- Keeps a seat from tipping or sliding backward off a bleacher plank. It swings down in front of the plank and reaches under it. 60,000 a year.
- Datum: the centre of a 16 mm square bar, 24 mm above the plank. The part turns in 8.5 mm holes through it, fore and aft.
- Ahead of the bar, 17.2 mm of the stem is taken by a collar, drag spring and washer. Behind it come 3.2 mm of washers, then a 2.5 mm cross pin.
- A separate step, 8 mm thick and 20 mm long, is welded to the rear of the vertical part, 74 mm below the datum. It serves planks up to 44.5 mm; this part serves thicker ones, to 70 mm, which stop against the step's end.
- Load: 490 N at the step's end.
- Stowed, it swings up sideways under the seat, with 193 mm free each side, and must stay off the plank.
- Outdoors, painted.

One 8 mm S355 rod with two bends makes stem, shank and leg. The wire bender uses a single 14 mm radius for both.

The leg's axis is 99.5 mm below the stem's, which leaves 71.5 mm under the seat: a 70 mm plank and 1.5 mm of play. The leg reaches 55 mm back from the shank's axis, 31 mm beyond the step's end, so a thick plank rests on straight rod and not in the bend.

There the load stands 24 mm from the shank's axis: 490 x 24 / 50.3 = 234 MPa, plus 10 in tension, against a yield of 355.

The shank stands 40 mm ahead of the bar's centre. That clears the upper bend and leaves the stem straight where the collar and spring sit. The stem is 59 mm long, with a 2.5 mm cross hole for the pin just behind the washers. The rod's ends are chamfered 0.8 mm, for the hand and for threading it through the bar. It is powder coated after welding.

The part in CadQuery (millimetres):

```python
"""Hook. Stem, shank, and the leg that reaches under a thick plank.

The origin is where the axes of stem and shank cross, 40 mm ahead of the bar's centre. With the hook lowered, x points down and y to the rear.
"""

import cadquery as cq

TUBE = 22
SKID_H = 10
CROSS_W = 16
CROSS_Y = 92
RAIL_TOP = SKID_H + TUBE
PLANK, PLANK_PLAY = 70, 1.5  # bleacher planks: the leg goes under those to 2 3/4 in
HOOK_D = 8
HOOK_R = 14
HOOK_Y = 52
HOOK_LEG = 55
HOOK_STEM = 59
HOOK_CHAMFER = 0.8
PIN_D = 2.5
HOOK_WASHER_T = 1.6
PIN_AT = CROSS_Y + CROSS_W / 2 + 2 * HOOK_WASHER_T + PIN_D / 2 - HOOK_Y
HOOK_Z = RAIL_TOP - CROSS_W / 2
HOOK_DROP = HOOK_Z + PLANK + PLANK_PLAY + HOOK_D / 2

path = (
    cq.Workplane("XY")
    .moveTo(0, HOOK_STEM)
    .lineTo(0, HOOK_R)
    .tangentArcPoint((HOOK_R, 0), relative=False)
    .lineTo(HOOK_DROP - HOOK_R, 0)
    .tangentArcPoint((HOOK_DROP, HOOK_R), relative=False)
    .lineTo(HOOK_DROP, HOOK_LEG)
)
pin_hole = cq.Workplane("XY").center(0, PIN_AT).circle(PIN_D / 2).extrude(HOOK_D, both=True)

hook = (
    cq.Workplane("XZ", origin=(0, HOOK_STEM, 0))
    .circle(HOOK_D / 2)
    .sweep(path)
    .faces("%PLANE")
    .edges()
    .chamfer(HOOK_CHAMFER)
    .cut(pin_hole)
)

result = hook
```
